A sprung wheel arm on an indoor delivery robot swings 3.7 degrees each way about this pin. The pin passes through two aluminium cheeks with 12 mm reamed holes, 74 mm over their outer faces and 50.4 mm between their inner ones. Between them lie two sintered bronze bushes of 12 mm bore, centred 19 mm each side of the middle. Scrubbing tyres and drive thrust load either bush with up to 1,000 N. The pin must not wander endways, and has to come out for service with hand tools. It works in dry indoor air; 120 are needed a year.

The load bends the pin between a bush's centre and the cheek's inner face, 6.2 mm apart. That is 1,000 × 6.2 = 6,200 N mm on a section modulus of 168 mm³, or 37 MPa, so plain C45 is ample and needs no hardening.

I turn it to 11.96 mm, which slides through both cheeks and bushes. A head on one end would need thicker bar and would let the pin out one way only. Instead both ends are alike, each with a groove of 11.5 mm diameter and 1.1 mm width for a standard circlip. The grooves start 37.1 mm from the middle, 0.1 mm outside the cheeks. Beyond each groove a 2.4 mm collar, chamfer included, backs the ring. The pin is 81.2 mm long, with 0.8 mm chamfers that lead it into the bushes.

CAD program (FreeCAD, mm):

```python
"""Pivot pin."""

import FreeCAD as App
import Part
from FreeCAD import Vector

PIVOT_D = 12
PIN_CLIP = (11.5, 1.1)
CLEVIS_W = 74


def spin(profile):
    """A half section of (radius, z) points, turned about z."""
    points = [Vector(u, 0, z) for u, z in profile]
    face = Part.Face(Part.makePolygon(points + points[:1]))
    return face.revolve(Vector(0, 0, 0), Vector(0, 0, 1), 360)


PIN_GROOVE = CLEVIS_W / 2 + 0.1

r, neck, lip, end = (PIVOT_D - 0.04) / 2, PIN_CLIP[0] / 2, PIN_GROOVE + PIN_CLIP[1], PIN_GROOVE + 3.5
half = [(r, PIN_GROOVE), (neck, PIN_GROOVE), (neck, lip), (r, lip), (r, end - 0.8), (r - 0.8, end), (0, end)]
pin = spin([(u, -z) for u, z in half[::-1]] + half)

result = pin
Part.show(result)
```
